A drone carries a motor above and a motor below the end of each tubular arm. This plate holds one motor; the same part serves both sides. Positions are from the rotor axis.

- Motor: 27 mm base, four M3 screws on a 16 x 19 mm cross, at 45° to the arm.
- Tube clamp: two M3 bolts 22 mm apart, 30 mm inboard, with an M3 screw midway between them on the lower side.
- Outer mount: two M3 bolts 22 mm apart, 17.5 mm outboard.
- Room: a recess 30.6 mm wide and 3 mm deep, ending 22.3 mm outboard with 3 mm corner radii. A light bar begins 38 mm inboard.
- Three 2.3 mm leads leave the motor 10.5 mm inboard; their 11.6 x 5.3 mm plug must pass.
- Load: 16 N along the axis, 0.19 N·m about it.
- Dry outdoor use. 320 a year.

The plate is a small beam between two pairs of bolts 47.5 mm apart. With 16 N at the rotor axis the moment is 16 x 30 x 17.5 / 47.5 = 177 N·mm. Across the 7 mm centre hole, 23 mm of width remains; at 3 mm thickness that gives about 5 MPa. Phenolic laminate carries this easily and insulates around the leads.

All features go straight through, so the plate is routed from sheet. The outline is 56 x 30 mm with 3 mm corners, which leaves 0.3 mm to the recess at each side and at the outer end.

A 13 x 6.5 mm window lets the plug through, so the motor can be changed without unsoldering. It merges with a slot where the leads come out. About 2 mm of material stays between the window and the nearest motor screw hole. The hole for the middle clamp screw is in every plate, so one pattern fits above and below.

CAD program (CadQuery, mm):

```python
"""Motor plate."""

import math
import cadquery as cq

ROTOR_X = 190
CLEAR_M3 = 3.2
PLATE_T = 3
BOLT_Y = 11
TIP_CLAMP = 160
MOUNT_IN, MOUNT_OUT, MOUNT_W, MOUNT_BOLT = -34, 22, 30, 17.5
MOTOR_CROSS = (16, 19)  # 16 x 19 M3 motor base pattern
LEAD_X = -10.5
LEAD_PITCH = 2.4
PLUG_WINDOW = (-16.5, -10, -6.5, 6.5)  # passes a motor's plug
SIDES = (1, -1)
MOUNT_BOLTS = [(x, d * BOLT_Y) for x in (TIP_CLAMP - ROTOR_X, MOUNT_BOLT) for d in SIDES]


def polar(radius, degrees):
    return radius * math.cos(math.radians(degrees)), radius * math.sin(math.radians(degrees))


MOTOR_BOLTS = [polar(MOTOR_CROSS[k % 2] / 2, 45 + 90 * k) for k in range(4)]


def window(x0, x1, y0, y1, radius):
    return (
        cq.Workplane("XY")
        .center((x0 + x1) / 2, (y0 + y1) / 2)
        .rect(x1 - x0, y1 - y0)
        .extrude(PLATE_T)
        .edges("|Z")
        .fillet(radius)
    )


plate = (
    window(MOUNT_IN, MOUNT_OUT, -MOUNT_W / 2, MOUNT_W / 2, 3)
    .faces(">Z")
    .workplane(origin=(0, 0, PLATE_T))
    .pushPoints(MOUNT_BOLTS + MOTOR_BOLTS + [(TIP_CLAMP - ROTOR_X, 0)])
    .hole(CLEAR_M3)
    .pushPoints([(0, 0)])
    .hole(2 * 3.5)
    .cut(window(*PLUG_WINDOW, 1.5))
    .pushPoints([(LEAD_X, 0)])
    .slot2D(2 * LEAD_PITCH + 3, 3, 90)
    .cutThruAll()
)

result = plate
```
